- Joins a side panel and an end panel round a corner of a robot's base. Seen from outside, the side panel is on the left and the end panel on the right.
- Datum: centre of the 100 mm corner arc, on top of the floor plate.
- Both panels have their outer faces 100 mm from the datum. They stand upright to 121 mm, then slope inward, rising at 31 degrees from level, to 36 mm behind the face.
- The side panel ends 35 mm along from the datum, the end panel 62 mm. Seams: 0.5 mm at the side, 10 mm at the end.
- Floor plate holes for M4 x 10 screws from below, through 5 mm of plate: 23.5 mm along the side and 41 mm along the end, each 54 mm out toward its face.
- It lifts off over a 19 mm bumper, under a cabinet edge at 165 mm.
- Painted to match the panels; 60 a year.

The surface slopes and turns through 90 degrees at the same time, so it cannot be folded from sheet, and 60 a year do not pay for a press tool or a mould. It is sintered in PA12, then filled and painted.

The wall is 3 mm and follows the panels' upright and slope. It runs on straight for 34.5 mm along the side and 52 mm along the end, which gives the two seams. Its top is at 143 mm; raised 19 mm over the bumper it still passes the cabinet edge by about 3 mm.

Nylon threads would wear with each service, so two M4 brass inserts are melted in from below. A 3 mm foot is too thin for their 6 mm, hence a boss of 12 mm diameter and 8 mm height round each.

The part in build123d (millimetres):

```python
"""Plain corner."""

import math
from build123d import *

BASE_L, BASE_W, CORNER_R = 960, 660, 100
SKIRT_T, SKIRT_H, SKIRT_RISE, SKIRT_LIP, SKIRT_FOOT, SKIRT_SCREW = 2, 121, 21, 36, 55, 46
SIDE_SKIRT_L, END_SKIRT_L, SIDE_SEAM, END_SEAM = 690, 336, 0.5, 10
CORNER_T, CORNER_TAB, SCAN_SILL = 3, 22, 114
INSERT_D = 5
INSERT_BOSS = (12, 8)
CUT = Mode.SUBTRACT
STANDING = (Align.CENTER, Align.CENTER, Align.MIN)


def outline(points, plane=Plane.XY):
    """A closed sketch through points. A point with a third number is reached by an arc of that radius, to the right if positive."""
    with BuildSketch(plane) as sketch:
        with BuildLine():
            for a, b in zip(points, [*points[1:], points[0]]):
                if math.dist(a[:2], b[:2]) > 1e-6:
                    RadiusArc(a[:2], b[:2], b[2]) if len(b) > 2 else Line(a[:2], b[:2])
        make_face()
    return sketch.sketch


def block(x0, x1, y0, y1, z0, z1, mode=Mode.ADD):
    with Locations(((x0 + x1) / 2, (y0 + y1) / 2, (z0 + z1) / 2)):
        Box(abs(x1 - x0), abs(y1 - y0), abs(z1 - z0), mode=mode)


def disc(d, z0, z1, x=0, y=0, mode=Mode.ADD):
    with Locations((x, y, min(z0, z1))):
        Cylinder(d / 2, abs(z1 - z0), align=STANDING, mode=mode)


CORNER_X, CORNER_Y = BASE_L / 2 - CORNER_R, BASE_W / 2 - CORNER_R
CORNER_SIDE, CORNER_END = CORNER_X - SIDE_SKIRT_L / 2 - SIDE_SEAM, CORNER_Y - END_SKIRT_L / 2 - END_SEAM
CORNER_SCREWS = [(CORNER_SIDE - CORNER_TAB / 2, SKIRT_SCREW - CORNER_R), (SKIRT_SCREW - CORNER_R, CORNER_END - CORNER_TAB / 2)]
scanner = False

rise = SKIRT_RISE / (SKIRT_LIP - SKIRT_T / 2)
wall = [(CORNER_R, 0), (CORNER_R, SKIRT_H + 0.6), (CORNER_R - SKIRT_LIP, SKIRT_H + 0.6 + SKIRT_LIP * rise),
        (CORNER_R - SKIRT_LIP, SKIRT_H - 3 + SKIRT_LIP * rise), (CORNER_R - CORNER_T, SKIRT_H - 3 + CORNER_T * rise), (CORNER_R - CORNER_T, 0)]
end, side = outline([(-r, z) for r, z in wall], Plane.XZ), outline([(-r, z) for r, z in wall], Plane.YZ)
with BuildPart() as corner:
    revolve(end, Axis.Z, 90)
    extrude(end, CORNER_END, dir=(0, 1, 0))
    extrude(side, CORNER_SIDE, dir=(1, 0, 0))
    block(CORNER_SIDE - CORNER_TAB, CORNER_SIDE, -CORNER_R, SKIRT_FOOT - CORNER_R, 0, CORNER_T)
    block(-CORNER_R, SKIRT_FOOT - CORNER_R, CORNER_END - CORNER_TAB, CORNER_END, 0, CORNER_T)
    for x, y in CORNER_SCREWS:
        disc(INSERT_BOSS[0], 0, INSERT_BOSS[1], x, y)
        disc(INSERT_D, 0, INSERT_BOSS[1], x, y, CUT)
    if scanner:
        block(-CORNER_R - 1, 10, -CORNER_R - 1, 10, SCAN_SILL, 2 * SKIRT_H, CUT)
        with Locations(Rot(0, 0, 232) * Pos(CORNER_R, 0, SCAN_SILL - 20)):
            Box(16, 24, 11, mode=CUT)  # not cut in this part: a window for the display of a laser scanner, in the corners that cover one
    else:
        mirror(about=Plane.YZ, mode=Mode.REPLACE)

result = corner.part
```
